- Lets a hose pipe turn on the nose of a pool cleaner, and keeps pool water from leaking in there.
- Datum: the nose's end face, heights toward the hose.
- Nose: ASA, 48 mm outside, bore 36.4 mm and 3 mm deep, with a 0.5 mm chamfer at the face.
- Pipe: ASA, 32.6 mm diameter, running down through the nose. Its flange is 47.6 mm across, flat underneath, and 2.6 mm thick where the nut's shoulder holds it.
- That shoulder lies 5.1 mm above the datum. The flange should keep 0.3 to 0.6 mm of end play.
- Load: 0.5 bar of suction, over the full circle within the seal's outer edge, presses the flange down with up to 66 N. Pulls on the hose go to the nut.
- Slow, endless turning, with water as the only lubricant. Chlorine and fine sand.
- 60,000 a year.

With water as its only lubricant, the washer has to be slippery by itself and soft enough to seat. HDPE is both, and chlorinated water doesn't crack it as it does acetal.

The end play sets the thickness: 5.1 − 2.6 − 2.0 leaves 0.5 mm. The top face touches the flange from 17.15 to 20.5 mm radius, about 400 mm², so 66 N (0.05 MPa on the full 1,320 mm² circle) presses it with 0.17 MPa, which is little for HDPE. The same ring is the seal.

The underside is wider, out to 23.5 mm radius. Friction acts on a longer arm there, so the flange slips on the washer and the washer stays put on the nose.

A sleeve 3 mm deep sits in the nose's bore with 0.1 mm of play and centres the washer. Inside, it clears the pipe by 0.25 mm and steadies it. The mould gates at the rim, off both sliding faces.

The part in OpenSCAD (millimetres):

```openscad
// Thrust washer.

$fn = 192;

WALL = 3;
NOSE_BORE_R = 18.2;
WASHER_T = 2;
FLANGE_R = 23.8;
OUTER_R = 16.3;

bore = OUTER_R + 0.25;
sleeve = NOSE_BORE_R - 0.1;
rim = FLANGE_R - 0.3;
fillet_r = 0.5;

// A half section from [radius, station] points, with its inner corners rounded.
module lathe(points, round_by) {
    rotate_extrude()
        offset(r = -round_by)
            offset(delta = round_by)
                polygon(points);
}

lathe([
    [bore, -WALL],
    [sleeve - 0.4, -WALL],
    [sleeve - 0.03, 0.5 - WALL],
    [sleeve, 0],
    [rim, 0],
    [rim - 0.05, WASHER_T - 0.6],
    [rim - 3, WASHER_T],
    [bore + 0.6, WASHER_T],
    [bore + 0.05, WASHER_T - 0.5]
], fillet_r);
```
